- Heats coffee water as it flows, from about 20 to 90 °C, and should be hot within 30 s on 1,200 W.
- Datum: the block's level axis, at the centreline of the water coil's outlet end.
- Two parts lie inside it: a 6 mm steel water tube, coiled at 24 mm radius, and a 6.5 mm heater, coiled at 15 mm. Both have 8 mm pitch and run 36 mm along the axis.
- The tube's ends leave upward, 24 mm either side of the axis, one at each end of the coil. The heater's ends leave along the axis, one at each end, 8 mm below it and 15 mm to the side, opposite the tube's end.
- Two M4 screws hold the block by its outlet end, 5.5 mm outside the datum, 33 mm above and below the axis.
- On top it needs M4 threads for a thermistor near the water outlet and two thermal cut-outs up to 16 mm wide; at the far end, an M4 earth screw.
- Room: 33 mm to each side, 45 mm up and down, 55 mm long.
- 20,000 a year.

Heat has to cross from heater to tube quickly, with little metal to warm first. I cast A380 aluminium round both coils: no air gap, and only 2.75 mm between them. The body is 59 mm across and 47 mm long, which leaves about 2.5 mm over the tube outside and at the ends.

The core inside the heater would only soak up heat, so a drafted 19 mm bore removes it. About 240 g of aluminium remains; 70 K takes 16 kJ, or 13 s at 1,200 W, leaving time for the steel and water.

Threads can't go into the thin skin over the tube, so two ribs, 38 mm from the axis, carry them. The upper rib takes the sensors at 7, 20 and 37 mm, the thermistor nearest the outlet. The cut-outs are 17 mm apart, enough for their 16 mm bodies. Mounting and earth threads enter the ribs' ends. Bosses of 10.5 mm support the tube where it leaves the casting.

CAD program (FreeCAD, mm):

```python
"""Thermoblock. Its axis is z, from the datum at the water's outlet end toward the far end; -y is up in the machine."""

from math import radians, sin, tan

import FreeCAD as App
import Part
from FreeCAD import Vector

BACK, UP = Vector(0, 1, 0), Vector(0, 0, 1)
FRONT = Vector(0, -1, 0)
DOWN = Vector(0, 0, -1)
SIDES = (1, -1)
TAP_DRILL = {3: 2.5, 4: 3.3, 5: 4.2, 6: 5, 8: 6.8}
BLOCK_D = 59
BLOCK_BORE = 19
BLOCK_END = 5.5
BLOCK_RIB = 38
BLOCK_HOLE = 33
COIL_D, COIL_R, COIL_PITCH, TURNS, COIL_LEG, COIL_BOSS_D, COIL_BOSS_L = 6, 24, 8, 4.5, 39, 10.5, 24
COIL_L = COIL_PITCH * TURNS
HEATER_D = 6.5
HEATER_R = 15
HEATER_LEG = 9
HEATER_TURN = 8
SENSORS = (7, 20, 37)  # along the top rib, from the water's outlet: the thermistor, and a cut-out for each pole
BLOCK_EARTH = Vector(0, BLOCK_HOLE, COIL_L + BLOCK_END)
BLOCK_TAPS = [(Vector(0, s * BLOCK_HOLE, -BLOCK_END), UP, 4, 7, 9.2) for s in SIDES] + [(BLOCK_EARTH, DOWN, 4, 8.5, 10.7)]
BLOCK_TAPS += [(Vector(0, -BLOCK_RIB, z), BACK, 4, 7, 9.2) for z in SENSORS]


def rod(point, way, d, length, draft):
    """A round boss, pin or hole that narrows by its draft."""
    return Part.makeCone(d / 2, d / 2 - length * tan(radians(draft)), length, point, way)


def tapped_hole(point, way, size, depth, drilled):
    r = TAP_DRILL[size] / 2
    tip = r / tan(radians(59))
    thread = Part.makeCylinder(size / 2, depth, point, way)
    drill = Part.makeCylinder(r, drilled - tip, point, way)
    return thread.multiFuse([drill, Part.makeCone(r, 0, tip, point + way * (drilled - tip), way)])


def circle(point, way, d):
    return Part.Wire(Part.Circle(point, way, d / 2).toShape())


def helix(radius, d):
    path = Part.Wire(Part.makeHelix(COIL_PITCH, COIL_L, radius))
    return path.makePipeShell([circle(Vector(radius, 0, 0), FRONT, d)], True, True)


def make_water_coil():
    tube = helix(COIL_R, COIL_D)
    ends = [face for face in tube.Faces if isinstance(face.Surface, Part.Plane)]
    return tube.multiFuse([end.extrude(FRONT * COIL_LEG) for end in ends])


def heater_sheath():
    """It lies inside the water coil, and its ends leave along the axis."""
    sheath = helix(HEATER_R, HEATER_D).rotated(Vector(0, 0, 0), UP, 180)
    bend = HEATER_TURN - 0.5
    half = bend * sin(radians(45))
    for s, z in zip(SIDES, (COIL_L, 0)):
        start = Vector(s * HEATER_R, 0, z)
        bend_start = start + Vector(0, HEATER_TURN - bend, 0)
        bend_middle = bend_start + Vector(0, half, s * (bend - half))
        bend_end = start + Vector(0, HEATER_TURN, s * bend)
        end = start + Vector(0, HEATER_TURN, s * HEATER_LEG)
        path = Part.Wire([
            Part.LineSegment(start, bend_start).toShape(),
            Part.Arc(bend_start, bend_middle, bend_end).toShape(),
            Part.LineSegment(bend_end, end).toShape(),
        ])
        sheath = sheath.fuse(path.makePipeShell([circle(start, BACK, HEATER_D)], True, False))
    return sheath


def block_body():
    length = COIL_L + 2 * BLOCK_END
    corners = [(-5, 0), (-4, -BLOCK_RIB), (4, -BLOCK_RIB), (5, 0), (4, BLOCK_RIB), (-4, BLOCK_RIB), (-5, 0)]
    outline = Part.makePolygon([Vector(x, y, -BLOCK_END) for x, y in corners])
    ribs = Part.Face(outline).extrude(UP * length)  # ribs for the screws and sensors
    body = Part.makeCylinder(BLOCK_D / 2, length, Vector(0, 0, -BLOCK_END)).fuse(ribs).removeSplitter()
    roots = [
        edge
        for edge in body.Edges
        if edge.BoundBox.ZLength > length / 2 and BLOCK_D / 4 < abs(edge.CenterOfMass.y) < BLOCK_D / 2
    ]
    body = body.makeFillet(1.5, roots)
    for x, z in ((COIL_R, 0), (-COIL_R, COIL_L)):
        body = body.fuse(rod(Vector(x, 0, z), FRONT, COIL_BOSS_D, COIL_BOSS_L, 1.5))  # bosses round the coil's ends
    return body.cut(rod(Vector(0, 0, COIL_L + BLOCK_END), DOWN, BLOCK_BORE, length, 1))


block = block_body()
for tap in BLOCK_TAPS:
    block = block.cut(tapped_hole(*tap))
block = block.cut(make_water_coil()).cut(heater_sheath())

result = block
Part.show(result)
```
